Two of these a year: the long side members of a removable deck on a walking machine. The deck carries a tube cage, passengers and tanks.

Measure along the rail from its front end. It rests on three chassis plates and is held down by vertical M12 bolts at 110, 935 and 1,760 mm. The tanks are bolted through it with M12 at 1,850 and 2,290 mm. All bolts lie 25 mm in from the outer face, and the deck's top is 50 mm above the plates. Cage hoops 50 mm wide are welded over the upper outer corner, with front faces at 0, 605, 790, 1,645 and 2,335 mm. Cross bars butt against the inner face. M6 screws hold a floor on top at 720, 1,000, 1,290 and 1,580 mm.

Half of six passengers' 4.5 kN falls on each rail. Outdoors, painted.

The longest span between hold-down bolts is 825 mm. With 2.25 kN all at mid-span, the moment is 2.25 × 0.825 / 4 = 0.46 kN m. A 50 × 50 × 4 box tube in S235 sees about 50 MPa from that, even through an M6 hole, and its flat faces suit the welded hoops and bars.

One sawn length of 2,385 mm ends flush with the last hoop. A joint would only add a weld.

M12 bolts would crush a hollow tube. Each therefore passes through a welded sleeve of 21.3 mm pipe, and the rail has 21.5 mm holes through top and bottom for these.

The floor screws go into M6 threads in the 4 mm top wall. They are spotted through the floor once the deck is welded, because welding shifts the rails.

The model, in CadQuery:

```python
"""Deck rail."""

import cadquery as cq

CAGE = 50
HOOP_YS = {"front": [0], "main": [605, 790, 1645], "rear": [2335]}  # front faces
DECK_LENGTH = HOOP_YS["rear"][0] + CAGE
DECK_RAIL = {"w": CAGE, "h": CAGE, "wall": 4, "length": DECK_LENGTH}  # box tube along X
CRUSH_HOLE = 21.5
COVER_SCREW_YS = (720, 1000, 1290, 1580)
POST_W = 100
BAY = 825
POST_YS = [POST_W / 2 + BAY * k for k in range(3)]
EAR_BOLTS = (90, 120)
TANK_BOLT_YS = [1850, 2290]


def box_tube(w, h, wall, length, holes=()):
    """Box tube with holes for crush sleeves through top and bottom."""
    bore = (
        cq.Workplane("YZ")
        .rect(w - 2 * wall, h - 2 * wall)
        .extrude(length)
        .edges("|X")
        .fillet(wall / 2)
    )
    return (
        cq.Workplane("YZ")
        .rect(w, h)
        .extrude(length)
        .edges("|X")
        .fillet(1.5 * wall)
        .cut(bore)
        .copyWorkplane(cq.Workplane("XY", origin=(0, 0, h / 2)))
        .pushPoints([(x, 0) for x in holes])
        .hole(CRUSH_HOLE)
    )


DECK_BOLT_YS = [y + EAR_BOLTS[1] / 2 for y in POST_YS]  # one in each chassis plate, clear of the hoops
RAIL_HOLES = DECK_BOLT_YS + TANK_BOLT_YS

tube = box_tube(**DECK_RAIL, holes=RAIL_HOLES)
rail = (
    tube.copyWorkplane(cq.Workplane("XY", origin=(0, 0, DECK_RAIL["h"] / 2)))
    .pushPoints([(y, 0) for y in COVER_SCREW_YS])
    .hole(6, DECK_RAIL["wall"])  # M6
)

result = rail
```
